A flail head needs a wall at each end to carry its rotor and skids, 400 a year. From the rotor's axis, in mm ahead and up, the hood's outside runs through (180, 169), (180, 192), (-7, 242), (-250, 121) and (-250, -102), with 7 mm corner radii; 40 mm square beams end at (-227, 80) and (-227, -80). The blades sweep a radius of 175 mm and must reach the grass. The rotor is balanced in one piece, is longer than the gap between the walls and has stubs up to 52 mm thick. Tilted 32° nose-up about the axis are a bearing housing, with a 79.6 mm spigot and four M10 bolts on an 83 mm square, and an outside guard's four M8 bolts, 222 x 60 mm apart, which must come out from outside alone. On the right a UCF206 flange bearing, without a spigot, takes the housing's place on the same bolt square. M8 skid bolts pass at (-165, -23) and (-165, -67). A lost blade shakes one end with 2 kN.

The rotor can't be threaded in endways, so each wall gets a 54 mm slot from the bearing's hole to the lower edge. The stubs slide up it, and a separate cover can shut it afterwards. The slot follows the 32° tilt and so passes between the two lower bearing bolts, with 9 mm of steel beside each hole.

The hole is 80 mm and centres the housing's spigot. The guard's bolts screw into the plate itself, which sets the thickness: 7.94 mm gives an M8 thread almost one diameter. It also gives the bearing a stiff seat when a blade is lost.

The outline follows the hood's outside, for a weld all along it. The lower edge curves about 118 mm under the axis, so the blades stand out 57 mm below it. S235 plate is laser-cut, and the M8 holes are tapped in a jig. One shape serves both ends.

The model, in FreeCAD:

```python
"""End plate.

In the mower's own frame: x to the right, y ahead, z up from the ground. The rotor's axis lies at y = 1330, z = 242.
"""

import math
import FreeCAD as App
import Part
from FreeCAD import Vector

T3 = 3.04
T8 = 7.94
FOLD_R = {T3: 4}
EDGE_BREAK = 0.3  # on the large plates that a hand meets; too large to tumble, they are brushed at the bench after the laser
SIDES = (-1, 1)  # left, right
CLEAR = {8: 9, 10: 11}
PAD_HOLES = (-22, 22)
HOOD = [(1510, 411), (1510, 434), (1323, 484), (1080, 363), (1080, 140)]  # lip, brow, ridge, shoulder, skirt
END_BOTTOM = [(1320, 122, 150), (1494, 200, 60)]
SKID_Y = 1165
SKID_BOLT_Z = 197
SKID_BOLTS = [(SKID_Y, SKID_BOLT_Z + hole) for hole in PAD_HOLES]
ROTOR, TILT = (1330, 242), 32
END_HOLE, END_SLOT = 80, 54  # the rotor goes in through the slots, which covers then shut
UNIT_BOLTS = [(a * 41.5, b * 41.5) for a in SIDES for b in SIDES]  # UCF206
GUARD_BOLTS = [(a * 111, b * 30) for a in SIDES for b in SIDES]


def outline(*corners):
    """A polygon in y and z; a corner with a third number is rounded to that radius."""
    points = [Vector(0, c[0], c[1]) for c in corners]
    arcs, ends = [], []
    for i, corner in enumerate(corners):
        p = points[i]
        if len(corner) == 2:
            arcs.append(None)
            ends.append((p, p))
            continue
        r = corner[2]
        u = (points[i - 1] - p).normalize()
        v = (points[(i + 1) % len(points)] - p).normalize()
        half = u.getAngle(v) / 2
        reach = r / math.tan(half)
        start, end = p + u * reach, p + v * reach
        middle = p + (u + v).normalize() * (r / math.sin(half) - r)
        arcs.append(Part.Arc(start, middle, end).toShape())
        ends.append((start, end))
    edges = []
    for i, arc in enumerate(arcs):
        if arc:
            edges.append(arc)
        edges.append(Part.LineSegment(ends[i][1], ends[(i + 1) % len(ends)][0]).toShape())
    return Part.Face(Part.Wire(edges))


def head_point(a, b):
    """The point at a along the tilted guard and b square to it, from the rotor's axis."""
    return Vector(0, *ROTOR) + App.Rotation(Vector(1, 0, 0), TILT).multVec(Vector(0, a, b))


def rounds(d, *spots):
    return [Part.makeCylinder(d / 2, T8, spot, Vector(1, 0, 0)) for spot in spots]


def end_outline():
    return outline(*[(y, z, FOLD_R[T3] + T3) for y, z in HOOD[1:]], *END_BOTTOM, HOOD[0])


def end_opening():
    """The rotor's hole and the slot that leads to it from below."""
    r, w = END_HOLE / 2, END_SLOT / 2
    mouth = -math.sqrt(r**2 - w**2)
    left, right = head_point(-w, mouth), head_point(w, mouth)
    slot = Part.makePolygon([left, head_point(-w, -200), head_point(w, -200), right])
    arc = Part.Arc(right, head_point(0, r), left).toShape()
    return Part.Face(Part.Wire(slot.Edges + [arc]))


def make_end_plate():
    through = Vector(T8, 0, 0)
    plate = end_outline().extrude(through).cut(end_opening().extrude(through)).removeSplitter()
    # The sharp edges that the laser leaves along both faces of a plate.
    cut_edges = [edge for edge in plate.Edges if edge.BoundBox.XLength < 0.1]
    plate = plate.makeChamfer(EDGE_BREAK, cut_edges)
    holes = rounds(CLEAR[10], *[head_point(a, b) for a, b in UNIT_BOLTS])
    holes += rounds(8, *[head_point(a, b) for a, b in GUARD_BOLTS])  # M8
    holes += rounds(CLEAR[8], *[Vector(0, y, z) for y, z in SKID_BOLTS])
    return plate.cut(holes)


result = make_end_plate()
Part.show(result)
```
